A wiring harness leaves the rear end of a steel tube inside a robot joint and must not chafe on the tube's edge. Please design the piece that protects it.

Measured from the tube's end: the bore is 10 mm and plain. The outside carries an M12 x 0.5 thread, from which a hub must come off again with your piece in place, so stay inside 11.4 mm diameter. A fixed circuit board stands 3 mm behind the end; the harness runs straight on through an 8 mm hole in its middle.

The harness is a loose bundle of twelve thin cores, 4.4 mm across. Farther inside the tube it lies in a slack helix that reaches 9.4 mm across. It twists by up to one turn each way, at up to 180°/s, and is lightly greased. The only loads are the wires' rubbing and small pulls. The piece has to stay put without a fastener of its own. We need 400 a year.

Acetal slides well against wire insulation and turns cleanly from bar, which suits a small ring at 400 a year.

The sleeve enters the tube by 6 mm. Its outside is 10.2 mm for the 10 mm bore, so 0.2 mm of interference holds it, and a chamfer starts it in. The bore is 8.5 mm, which leaves the 4.4 mm bundle free to twist and the sleeve a wall of 0.85 mm.

A rim 1 mm thick covers the tube's end face and stops the sleeve at its depth. It is 11.2 mm across, so the threaded hub still passes, and it leaves 2 mm to the board. The rim's inner edge has a 0.8 mm radius, because the wires can rub there on their way to the board's hole.

At the sleeve's inner end, the bore's edge has a radius of 0.4 mm. This edge stands 0.75 mm in from the tube's wall, and the slack harness spreads to 9.4 mm beyond it, so the twisting wires would chafe on a square one. The end face has 0.55 mm of flat beside the chamfer, so the radius leaves 0.15 mm of it.

The model, in FreeCAD:

```python
"""Cable bush large. It keeps the wires off the rear end of the cable tube; z = 0 is that end."""

import math
import FreeCAD as App
import Part
from FreeCAD import Vector

LEAD = 0.3  # lead-in chamfer

TUBE_SKIN = 1.5
BUSH_LENGTH, BUSH_RIM, BUSH_TIGHT = 6, 1, 0.2  # the sleeve's length in the tube, the rim's thickness, and the interference on the diameter

tube, journal = 13, 12

seat, bore, rim = tube / 2 - TUBE_SKIN + BUSH_TIGHT / 2, tube / 2 - TUBE_SKIN - 0.75, journal / 2 - 0.4

# the bore is rounded at both ends, where the wires rub
low, high = 0.4, 0.8
bulge = 1 - math.sqrt(0.5)

outside = [
    Vector(bore + low, 0, -BUSH_LENGTH),
    Vector(seat - LEAD, 0, -BUSH_LENGTH),
    Vector(seat, 0, -BUSH_LENGTH + LEAD),
    Vector(seat, 0, 0),
    Vector(rim, 0, 0),
    Vector(rim, 0, BUSH_RIM),
    Vector(bore + high, 0, BUSH_RIM),
]
bore_top = Vector(bore, 0, BUSH_RIM - high)
bore_bottom = Vector(bore, 0, -BUSH_LENGTH + low)

edges = [Part.LineSegment(a, b).toShape() for a, b in zip(outside, outside[1:])]
edges += [
    Part.Arc(outside[-1], Vector(bore + high * bulge, 0, BUSH_RIM - high * bulge), bore_top).toShape(),
    Part.LineSegment(bore_top, bore_bottom).toShape(),
    Part.Arc(bore_bottom, Vector(bore + low * bulge, 0, -BUSH_LENGTH + low * bulge), outside[0]).toShape(),
]
half_section = Part.Face(Part.Wire(edges))

result = half_section.revolve(Vector(0, 0, 0), Vector(0, 0, 1), 360)
Part.show(result)
```
